Suction in a flat robot vacuum cleaner comes from one small radial fan; you have its impeller. Use the fan axis, with z up from the floor.

It sits on the rotating bell of a motor, 23 across, from z 17.5 to its closed top at z 25. The motor's fixed base below is 22 across, on a seat 26 across that ends at z 14. The motor's leads run out from the base under the wheel, and reach up to z 15.3. The scroll's wall is nowhere closer than 36 from its arc centres, which lie up to 2.8 off the axis. Its cover is at z 26.4. Air enters from above through an eye 40 across; inside radius 22 there is room up to z 29.4.

It turns at 13,000 rpm, clockwise seen from above, with 3.5 mN m available. We want 0.01 bar at about 3 L/s. Filtered air still carries fine dust. It will be balanced on its motor. 100,000 a year.

Pressure sets the diameter. At 66 mm and 13,000 rpm the tip runs at 45 m/s, and half of density times speed squared gives 1.2 kPa against the 1 kPa wanted. At 3 L/s that takes 3 W of the shaft's 4.8, which leaves too little for losses. The 3.6 g/s of air leaves the blades with about 35 m/s of swirl at radius 32.6, and that alone takes 4.1 mN m against the 3.5 available. With that motor the fan misses its flow: at full speed it can drive 2.5 L/s at most. A smaller wheel is no cure: at 60 mm the air still takes 3.3 mN m and the pressure is down to 1.0 kPa, with next to nothing left in either for losses. So the motor's designer is asked for a motor of the same outline that gives 5 mN m at 13,000 rpm. The air's 4.1 and about 0.2 of drag under the backplate then leave 0.7 in hand, and the wheel stays at 66 mm. At full torque the shaft gives 6.8 W instead of 4.8, so driver, battery and fuse have to be checked for the higher current. The motor must be settled before the wheel is made.

Glass-filled PBT is stiff and creeps little, so the balance lasts. Stress from spinning is only about 3 MPa. The piece is moulded in one shot as an open wheel, since a shroud over the blades would need a second piece.

Eleven blades, 1.2 thick, start at radius 19, just inside the eye. They sweep back by 38° against the rotation, which keeps the torque below that of straight blades. Their tops at z 25.6 run 0.8 under the cover. The backplate is 1.4 thick.

The middle is a cup over the motor's bell. Six narrow ribs inside it touch the bell and centre the wheel, and the 0.15 gap between them leaves room for adhesive.

The model, in CadQuery:

```python
"""Impeller."""

import cadquery as cq
from math import cos, hypot, radians, sin

WALL, THIN, RIB = 2, 1.6, 1.2
RIB_DRAFT = 0.6
WALL_R = WALL / 2
THIN_R = THIN / 2
IMPELLER_D = 66  # needs a motor of 5 mN m at 13,000 rpm
BLADES = 11
BLADE_ROOT_R = 19
BLADE_SWEEP = 38
FAN_MOTOR_D = 23
BELL_Z = (17.5, 25)
BACKPLATE_Z = 16
BLADE_TOP_Z = 25.6


def polar(r, angle):
    return r * cos(radians(angle)), r * sin(radians(angle))


def eased(section, *corners):
    """A section with the corners nearest to these places (x, y, radius) rounded."""
    sketch = cq.Sketch().polygon([*section, section[0]])
    for x, y, r in corners:
        sketch = sketch.reset().vertices(cq.selectors.NearestToPointSelector((x, y, 0))).fillet(r)
    return sketch.reset()


def make_impeller():
    """It turns clockwise, seen from above; six ribs centre its cup on the motor's bell, and the glue lies between them."""
    r, cup_r, plate_top, bell_top = IMPELLER_D / 2, FAN_MOTOR_D / 2 + 0.15, BACKPLATE_Z + RIB + 0.2, BELL_Z[1]

    foot, crown = (cup_r + THIN, plate_top), (cup_r + THIN - 0.2, bell_top + 1.4)
    section = eased(
        [(0, bell_top), (cup_r, bell_top), (cup_r, BELL_Z[0] + 0.5), (cup_r + 0.6, BACKPLATE_Z), (r, BACKPLATE_Z), (r, plate_top), foot, crown, (0, crown[1])],
        (cup_r, bell_top, THIN_R), (*foot, WALL_R), (*crown, THIN_R + 1.4),
    )
    impeller = cq.Workplane("XZ").placeSketch(section).revolve(360, (0, 0, 0), (0, 1, 0))

    blade = (
        cq.Workplane("XY", origin=(0, 0, plate_top))
        .moveTo(*polar(BLADE_ROOT_R, 0))
        .threePointArc(polar((BLADE_ROOT_R + r) / 2, BLADE_SWEEP * 0.6), polar(r - 1, BLADE_SWEEP))
        .offset2D(RIB / 2)
        .extrude(BLADE_TOP_Z - plate_top, taper=RIB_DRAFT)
    )
    for k in range(BLADES):
        impeller = impeller.union(blade.rotate((0, 0, 0), (0, 0, 1), 360 * k / BLADES))

    # the blades' roots; the plate's own circles are centred on the axis
    impeller = (
        impeller.edges()
        .filter(lambda e: abs(e.Center().z - plate_top) < 0.01 and hypot(e.Center().x, e.Center().y) > cup_r)
        .sort(lambda e: -e.Length())
        .fillet(RIB / 2)
    )

    rib_x0, rib_x1 = FAN_MOTOR_D / 2 - 0.02, cup_r + 0.5
    ribs = (
        cq.Workplane("XY", origin=(0, 0, BELL_Z[0] + 1))
        .polarArray((rib_x0 + rib_x1) / 2, 0, 360, 6)
        .rect(rib_x1 - rib_x0, RIB)
        .extrude(bell_top - BELL_Z[0] - 1)
    )
    return impeller.union(ribs)


result = make_impeller()
```
